- A connector box behind a robot's base is open at its top and two sides. This part closes them against dust and splash (IP54) and comes off for service.
- Datum: rear face of the box, its underside, and its middle.
- Two end walls, each 4 mm thick and 152 wide, rise to 131.5. They are 104 apart over their outer faces; the front one touches the base.
- Foam 3 mm thick lies on the edges of both walls and along the floor's sides. It seals when squeezed to 2 mm.
- Fixing points: M4 threads in upright faces at ±78, 19 up, 31 and 68 from the rear. Each face is 12 wide, with its thread in the middle of that width, and flat from 9 to 25 up.
- A stop on the turning column passes over the front 15 mm, at a height of 151.
- Motor wires at 400 V run inside the box, whose floor is earthed.
- No load but handling. 400 a year.

Three open sides in a row ask for a plain U, so the cover is one laser-cut sheet of DC01 with two bends, powder-coated. It needs no welded corners, since the end walls fill its open ends.

The inner faces set the seal. They stand 156 mm apart and 133.5 mm above the underside, which leaves 2 mm round the end walls and squeezes the 3 mm foam by a third. The same 156 mm brings the sides flat against the threaded faces, so four screws don't pull the sheet out of shape.

Nothing loads the cover, so 1.5 mm of steel is enough. Its top is then at 135 mm, 16 mm below the passing stop. It is 103.5 mm long, half a millimetre less than the box, so that it drops in without rubbing on the base. Each side has two 4.5 mm holes for the M4 screws.

With powder all over, the cover would have no sure earth: the coat would part it from the box, and a damaged motor wire could make it live. So a patch round each hole is masked before coating and stays bare on the inner face, 16 mm wide and from 7 to 27 mm up. It reaches 2 mm past the flat of the threaded face all round, so that no rim of powder holds the bare steel off. Bare DC01 rusts, so each patch gets a film of contact grease when the cover is fitted.

The threaded faces need the same bare contact with the earthed floor, or the cover still has no sure earth. They are the uprights of zinc-plated angles, whose feet are screwed to that floor. The box's designer is asked to keep the floor free of powder under each foot, 16 mm wide and from 60 to 75 mm off the middle.

The model, in CadQuery:

```python
"""Box cover, drawn in its place on the robot: x forward, z up, the origin on the floor in the base's turning axis. The box's rear face is at x = -271, its underside at z = 15 and its middle at y = 0."""

import cadquery as cq

CLEARANCE = {2.5: 2.9, 3: 3.4, 4: 4.5, 5: 5.5, 6: 6.6, 8: 9, 10: 11, 12: 13.5, 16: 18}

FOOT_LENGTH = 334
PAD_X = -FOOT_LENGTH / 2
TRAY_SHEET, TRAY_REAR, TRAY_FLOOR, TRAY_HALF = 4, -271, 15, 78
TRAY_TOP = 146.5
BOX_SHEET = 1.5
GASKET_GAP = 2
BOX_HALF, BOX_TOP, BOX_LENGTH = TRAY_HALF + BOX_SHEET, TRAY_TOP + GASKET_GAP + BOX_SHEET, PAD_X - TRAY_REAR - 0.5
BOX_ANGLE_X = (-203, -240)
ANGLE_THREAD_Z = 15  # above the tray's floor sheet
# Round each hole the inner face stays free of powder, 16 wide and from 7 to 27 above the underside: there the cover is earthed
BOX_HOLES = [(x, TRAY_FLOOR + TRAY_SHEET + ANGLE_THREAD_Z) for x in BOX_ANGLE_X]


def rounded_block(half, top, radius):
    """A block as long as the cover, standing on its underside, with its two long top edges rounded."""
    return (
        cq.Workplane("XY", origin=(TRAY_REAR, 0, TRAY_FLOOR))
        .box(BOX_LENGTH, 2 * half, top - TRAY_FLOOR, centered=(False, True, False))
        .edges("|X and >Z")
        .fillet(radius)
    )


# Sheet bent square at an inside radius of its thickness
cover = rounded_block(BOX_HALF, BOX_TOP, 2 * BOX_SHEET).cut(
    rounded_block(BOX_HALF - BOX_SHEET, BOX_TOP - BOX_SHEET, BOX_SHEET)
)

holes = (
    cq.Workplane("XZ")
    .pushPoints(BOX_HOLES)
    .circle(CLEARANCE[4] / 2)
    .extrude(BOX_HALF, both=True)
)

result = cover.cut(holes)
```
